Background: this is a servo motor's rear housing. z runs rearward from the frame's end, y up from the shaft.

- Frame: 130 mm square, with a cove in each corner for the mounting bolts, which begins 41.5 mm from the middle of a side; 120.06 mm register; the stator starts 5 mm inside.
- Bearing: 47 × 14 mm, front face at z = 3, 755 N radial. It must slide but not creep round, under a 1.5 mm wave washer.
- Shaft behind it: 20 mm.
- Brake cover: meets at z = 27.5 with a 120 mm spigot, 4.5 mm long. The brake reaches forward to z = 22.5.
- Six M5 screws pass at (±59, ±35), (−35, 59) and (35, −59).
- Winding connections fill radii 30 to 56.3 up to z = 13.4; tabs reach 14.4 at 5° and 25°, repeating every 60°, and at 45°, 158° and 172°.
- Terminal box: 27.5 × 56 mm base at y = 69.5, centred on x = −13.5, with M3 screws 18 × 49 mm apart. Its leads plug in at (−13.5, 50), z = 10.4. It and an earth lead are earthed here.
- IP67; 6,000 a year.

The bearing seat and both joints have to share one axis, while most of the rest is hollow. A die casting in aluminium A380 gives the hollows at 6,000 a year, and turning gives the seats.

The front spigot is 120.05 mm, with 0.01 mm of play, and has an O-ring groove. The bearing's seat is 47.02 mm, so the ring slides; an O-ring groove in the seat keeps it from turning. The boss round it has a 4.5 mm wall, 3.6 mm at the groove, to carry the 755 N.

Between windings and brake stands a wall 3.6 mm thick, or 3 mm where it backs the bearing. Six ribs, 4.4 mm high, stiffen it. They stand at 15° and every 60° on, so they pass between the soldered tabs.

The pad on top has a well and a window for the plug. Its gasket lies in a channel 43 mm wide and 0.8 mm deep, so the box's ends rest on bare metal and earth it. The earth lead gets an M4 thread on a bare seat of its own.

CAD program (CadQuery, mm):

```python
"""Rear bracket."""

import math
import cadquery as cq

square = 130
half = square / 2
flat = 41.5  # from the middle of a side to its corner coves
cove_r = 13
edge_r = 1
draft = 1
core_draft = 2
stock = 0.6  # left on cast faces that are machined
pad_stock = 1
cast_r = 1.5  # inside corners of the castings
lead_in = 0.5
rear_bracket_at = 97
brake_cover_at = 124.5
rear_bracket_len = brake_cover_at - rear_bracket_at
clear = {2.5: 2.9, 3: 3.4, 4: 4.5, 5: 5.5}
pitch = {2.5: 0.45, 3: 0.5, 4: 0.7, 5: 0.8}
ear_out, ear_side = 59, 35
corner_screws = [(-ear_side, ear_out), (-ear_out, -ear_side), (ear_side, -ear_out), (ear_out, ear_side)]
tie_bolts = [(-ear_out, ear_side), (ear_out, -ear_side)]
spare_ears = [(ear_side, ear_out), (-ear_side, -ear_out)]
ear_core_d = 5
wedge_tip = 11
wedge_long = 30.5
wedge_out = 62.4
root_core, root_core_d = (36, 52), 4.5
rear_spigot_d = 120
rear_register_d = rear_spigot_d + 0.06
spigot_play = 0.01
spigot_len = 4.5
spigot_bore = 113
o_groove_w, o_groove_depth, o_land = 2, 1.2, 1
flange_corner_d = 165
rib_t = 3
rear_bearing = (20, 47, 14)
rear_bearing_at = 100
rear_seat_play = 0.02
creep_ring_at = 109
rear_boss_d = 56
wave_h = 1.5
rear_wall_at = rear_bearing_at + rear_bearing[2] + wave_h
rear_wall_t, rear_rib_h = 3, 5
rear_wall_hole = 22
sheet_t, sheets = 0.5, 120
stack_len = sheet_t * sheets
stack_at = 32
teeth = 12
cheek_h = 10
ring_at = stack_at + stack_len + cheek_h
ring_floor = 1.4
phase_socket = (17, 8, 11)
phase_socket_at = ring_at + ring_floor + phase_socket[1] / 2
power_x = -13.5
box_pad_h = 69.5  # above the axis
box_w = 56
box_screw_dx, box_screw_dy = 9, 24.5
gasket_t = 0.8
box_gasket_w = 43
gasket_lug_d = 8
box_room_len = 20.5
well_w, well_floor, pad_pocket, box_core_d = 37, 63, (10, 3.5), 2.3
window_x, window_w, window_len, window_depth = -17, 26, 12.5, 16
sump_x, sump_w, sump_depth = -26.5, 9, 3.5  # keeps the wall under the well even
box_tap_depth = 5.3
earth_tap_depth = 7.5
earth_x = 0.3
earth_at = 107
earth_seat_h = 62.6
earth_seat_w = 8
earth_barrel_at = 7.5


def lean(height, angle=draft):
    return height * math.tan(math.radians(angle))


box_middle = (rear_bracket_at + brake_cover_at) / 2
box_screws = [(box_middle + i * box_screw_dx, power_x + j * box_screw_dy) for i in (-1, 1) for j in (-1, 1)]
tooth_angle = 360 / teeth
slot_angles = [(k + 0.5) * tooth_angle for k in range(teeth)]


def outline(points):
    """A flat shape from its corners; a third number rounds that corner."""
    sketch = cq.Sketch().polygon([point[:2] for point in [*points, points[0]]])
    for x, y, radius in (point for point in points if len(point) == 3):
        sketch.reset().vertices(cq.selectors.NearestToPointSelector((x, y, 0))).fillet(radius)
    return sketch.reset()


def turned(points):
    """A round shape, from the (radius, z) corners of its half section; a third number rounds that corner."""
    return cq.Workplane("XZ").placeSketch(outline(points)).revolve(360, (0, 0, 0), (0, 1, 0))


def body_outline():
    """The square of the housings, with a cove in each corner for the mounting bolts, and the pad of the terminal box."""
    pad_top = box_pad_h + pad_stock
    return outline([
        (half, -flat, edge_r), (half, flat, edge_r), (flat, flat, cove_r), (flat, half, edge_r),
        (power_x + box_w / 2, half), (power_x + box_w / 2, pad_top), (power_x - box_w / 2, pad_top),
        (-flat, flat, cove_r), (-half, flat, edge_r), (-half, -flat, edge_r), (-flat, -flat, cove_r),
        (-flat, -half, edge_r), (flat, -half, edge_r), (flat, -flat, cove_r),
    ])


def in_ear(ear, side, out):
    """A place in the same corner as that ear's bolt, so far to the side and so far out."""
    x, y = (side, out) if abs(ear[1]) > abs(ear[0]) else (out, side)
    return math.copysign(x, ear[0]), math.copysign(y, ear[1])


def ear_wedges(ears, z):
    """Cored pockets beside the ears' bolts, between the spigot and the skin."""
    sketch = cq.Sketch()
    for ear in ears:
        corners = [in_ear(ear, wedge_tip, wedge_out), in_ear(ear, wedge_long, wedge_out - (wedge_long - wedge_tip) / 2), in_ear(ear, wedge_long, wedge_out)]
        corners = corners[::-1 if ear in corner_screws else 1]
        sketch.polygon([*corners, corners[0]])
    sketch.vertices().fillet(cast_r).reset()
    return cq.Workplane("XY", origin=(0, 0, z)).placeSketch(sketch)


def ear_roots(ears, z):
    """Cored holes where the ears meet the coves."""
    return circles([in_ear(ear, *root_core) for ear in ears], root_core_d, z)


def circles(places, d, z):
    return cq.Workplane("XY", origin=(0, 0, z)).pushPoints(places).circle(d / 2)


def tapped(d, depth):
    """A blind tapped hole that goes down from z = 0: the thread, and the tap drill's hole and point below it."""
    core, floor = (d - pitch[d]) / 2, -depth - 1.5 * pitch[d]
    return turned([(0, 0), (d / 2, 0), (d / 2, -depth), (core, -depth), (core, floor), (0, floor - lean(core, 31))])


def spigot(d, z, way):
    """(radius, z) along a spigot with its O-ring groove, from the joint face at z to its tip; way is the sense in which it points."""
    r, root = (d - spigot_play) / 2, d / 2 - o_groove_depth
    steps = [(r, 0), (r, o_land), (root, o_land), (root, o_land + o_groove_w), (r, o_land + o_groove_w), (r, spigot_len - lead_in), (r - lead_in, spigot_len)]
    return [(radius, z + way * along) for radius, along in steps]


def rib(inner, outer, z, height):
    """A rib along +x that thickens upwards."""
    foot, top = rib_t / 2, rib_t / 2 + lean(height, core_draft)
    return (
        cq.Workplane("YZ", origin=(inner, 0, z))
        .polyline([(-foot, 0), (foot, 0), (top, height), (-top, height)])
        .close()
        .extrude(outer - inner)
    )


reach = flange_corner_d / 2 + 2
rear_floor = rear_wall_at - rear_bracket_at
rear_boss_end = rear_bearing_at - rear_bracket_at
rear_recess = rear_floor + rear_wall_t


def core_block(x, z, height, width, length, corner_r, depth):
    """A drafted block with round corners, drawn with its depth along +z."""
    sketch = cq.Sketch().rect(width, length).vertices().fillet(corner_r).reset()
    return cq.Workplane("XY", origin=(x, z, -height)).placeSketch(sketch).extrude(depth, taper=2 * core_draft)


def pad_core():
    """The well under the terminal box, a pocket and the threads' leads in the pad's heavy ends, and the window for the phase plug."""
    top, middle = box_pad_h + pad_stock, rear_bracket_len / 2
    depth = top - well_floor
    narrowing = 2 * lean(depth, 2 * core_draft)
    well = core_block(power_x, middle, top, well_w, box_room_len, 3, depth)
    pocket = (
        cq.Workplane("XY", origin=(power_x + box_screw_dy - 0.5, middle, -top))
        .slot2D(*pad_pocket, 90)
        .workplane(offset=depth)
        .slot2D(pad_pocket[0] - narrowing, pad_pocket[1] - narrowing, 90)
        .loft(ruled=True)
    )
    leads = (
        cq.Workplane("XY", origin=(power_x, middle, -top))
        .rarray(2 * box_screw_dy, 2 * box_screw_dx, 2, 2)
        .circle(box_core_d / 2)
        .extrude(depth, taper=2 * core_draft)
    )
    window = core_block(window_x, phase_socket_at - rear_bracket_at, well_floor, window_w, window_len, 2, window_depth)
    sump = core_block(sump_x, middle, well_floor, sump_w, box_room_len - 1.5, 3, sump_depth)
    # Stood up, so that the depth runs down from the housing's top
    return well.union(window).union(sump).union(pocket).union(leads).rotate((0, 0, 0), (1, 0, 0), 90)


def rear_bracket_casting():
    tip, back, room_r, boss_r = -spigot_len - stock, rear_bracket_len + stock, spigot_bore / 2 + 0.5, rear_boss_d / 2
    part = cq.Workplane("XY", origin=(0, 0, -stock)).placeSketch(body_outline()).extrude(back + stock, taper=draft)
    spigot_r = rear_spigot_d / 2 + stock
    part = part.union(turned([(0, tip), (spigot_r - lean(spigot_len, core_draft), tip), (spigot_r, -stock), (0, -stock)]))
    # Room for the connection ring, round the bearing's boss
    bore_r, boss_end, seat_floor = rear_bearing[1] / 2 - stock, rear_boss_end - stock, rear_floor - stock
    hole_r, recess_r = rear_wall_hole / 2 - stock, rear_spigot_d / 2 - stock
    part = part.cut(turned([
        (0, tip), (room_r + 0.2, tip), (room_r + 0.2 - lean(rear_floor - tip, 1.5), seat_floor, cast_r),
        (boss_r + lean(rear_floor - boss_end, core_draft), seat_floor, cast_r), (boss_r, boss_end), (bore_r + 0.2, boss_end),
        (bore_r + 0.2 - lean(seat_floor - boss_end, core_draft), seat_floor, 0.6), (hole_r - 0.2, seat_floor), (hole_r, rear_recess + stock),
        (recess_r - lean(back - rear_recess, 3), rear_recess + stock, 0.6), (recess_r, back), (0, back),
    ]))
    one_rib = rib(boss_r - 1, room_r + 1, rear_floor - rear_rib_h, rear_rib_h)
    for angle in slot_angles[::2]:
        part = part.union(one_rib.rotate((0, 0, 0), (0, 0, 1), angle))
    # Cores in the ears. Pockets open to the front only, and end short of the brake cover's sealing bore
    ears, depth = corner_screws + tie_bolts + spare_ears, rear_bracket_len / 2 - stock
    ear_cores = circles(ears, ear_core_d, -stock).extrude(depth, taper=core_draft)
    part = part.cut(ear_cores).cut(ear_cores.mirror("XY", (0, 0, rear_bracket_len / 2)))
    part = part.cut(ear_wedges(ears[1:], -stock).extrude(rear_floor + stock, taper=core_draft))
    part = part.cut(ear_roots(ears, -stock).extrude(rear_floor + stock, taper=draft))
    return part.cut(pad_core())


rear_seat_r = (rear_bearing[1] + rear_seat_play) / 2
rear_seat_cut = [(rear_seat_r + lead_in, rear_boss_end), (rear_seat_r, rear_boss_end + lead_in), (rear_seat_r, rear_floor), (rear_wall_hole / 2, rear_floor)]
creep_groove_r, creep_groove_z = rear_seat_r + o_groove_depth, creep_ring_at - o_groove_w / 2 - rear_bracket_at
rear_recess_cut = [(rear_spigot_d / 2 + lead_in, rear_bracket_len), (rear_spigot_d / 2, rear_bracket_len - lead_in), (rear_spigot_d / 2, rear_recess), (rear_wall_hole / 2, rear_recess)]

part = rear_bracket_casting()
# Both joints and the bearing seat
part = part.cut(turned([
    (0, -10), (reach, -10), (reach, 0), *spigot(rear_register_d, 0, -1), (rear_boss_d / 2 + 2, -spigot_len), (rear_boss_d / 2 + 2, rear_boss_end), *rear_seat_cut,
    *rear_recess_cut[::-1], (reach, rear_bracket_len), (reach, 40), (0, 40),
]))
part = part.cut(circles([(0, 0)], 2 * creep_groove_r, creep_groove_z).extrude(o_groove_w))
part = part.cut(circles(corner_screws + tie_bolts, clear[5], -10).extrude(50))

pad_middle = (power_x, box_pad_h, rear_bracket_len / 2)
part = part.cut(cq.Workplane("XY", origin=pad_middle).box(box_w + 2, 5, 2 * rear_bracket_len, centered=(True, False, True)))
part = part.cut(cq.Workplane("XZ", origin=pad_middle).rect(box_gasket_w, 2 * rear_bracket_len).extrude(gasket_t))
part = part.cut(cq.Workplane("XZ", origin=pad_middle).slot2D(box_gasket_w + gasket_lug_d, gasket_lug_d).extrude(gasket_t))
box_tap = tapped(3, box_tap_depth).rotate((0, 0, 0), (1, 0, 0), -90)
for at, x in box_screws:
    part = part.cut(box_tap.translate((x, box_pad_h, at - rear_bracket_at)))

# The earth lug's bare seat
part = part.cut(
    cq.Workplane("XZ", origin=(earth_x, earth_seat_h, earth_at + earth_barrel_at / 2 - rear_bracket_at))
    .slot2D(earth_barrel_at + earth_seat_w, earth_seat_w, 90)
    .extrude(earth_seat_h - box_pad_h)
)
part = part.cut(
    cq.Workplane("XZ", origin=(earth_x, earth_seat_h, earth_at - rear_bracket_at))
    .circle(4 / 2)
    .extrude(earth_tap_depth)
)

result = part
```
